The carriage of a linear track overhangs its last ball block, and on the operators' side this leaves a gap into which a hand could slip toward the belt clamp. Fill most of it with a piece that rides along.

Datum: the carriage's underside, at its long edge. The beam's top is 22.5 mm below. The beam's side lies 15 mm in from the edge, and the ball block reaches out as far. From the ball block to the carriage's end there are 103 mm. Two M5 screws come down through the carriage, 7 mm from the edge, 50 mm apart, the nearer one 29 mm from the ball block. They reach 11 mm below the underside.

It carries nothing, but rental crews will knock it. It must not touch the beam. 300 a year.

A solid bar is the simplest piece that survives knocks: 78 × 14 × 17 mm, milled from 6061.

At 17 mm high it ends 5.5 mm above the level of the beam's top, enough to run free and too low for a hand. At 14 mm wide it ends flush with the carriage's edge and stays 1 mm outside the beam's side and the ball block. Its 78 mm length is centred on the two screws, which leaves 15 mm to the ball block and 10 mm to the carriage's end. A fingertip can still enter there, but not a hand.

Both M5 holes are tapped right through, so chips fall out and the 11 mm of screw engage fully. A sheet angle would be lighter but would bend at the first knock and rub on the beam. The upright edges are rounded to 1 mm, and the block is anodised.

CAD program (CadQuery, mm):

```python
"""Side block. z = 0 is the carriage's underside; the origin lies midway between the two screws, 7 mm in from the carriage's long edge."""

import cadquery as cq

SIDE_BLOCK = (78, 14, 17)
SIDE_BLOCK_X = -97

SIDE_SCREWS = (SIDE_BLOCK_X - 25, SIDE_BLOCK_X + 25)


def make_side_block():
    return (
        cq.Workplane("XY", origin=(0, 0, -SIDE_BLOCK[2]))
        .box(*SIDE_BLOCK, centered=(True, True, False))
        .edges("|Z")
        .fillet(1)
        .faces(">Z")
        .workplane(origin=(0, 0, 0))
        .pushPoints([(x - SIDE_BLOCK_X, 0) for x in SIDE_SCREWS])
        .hole(5)
    )


result = make_side_block()
```
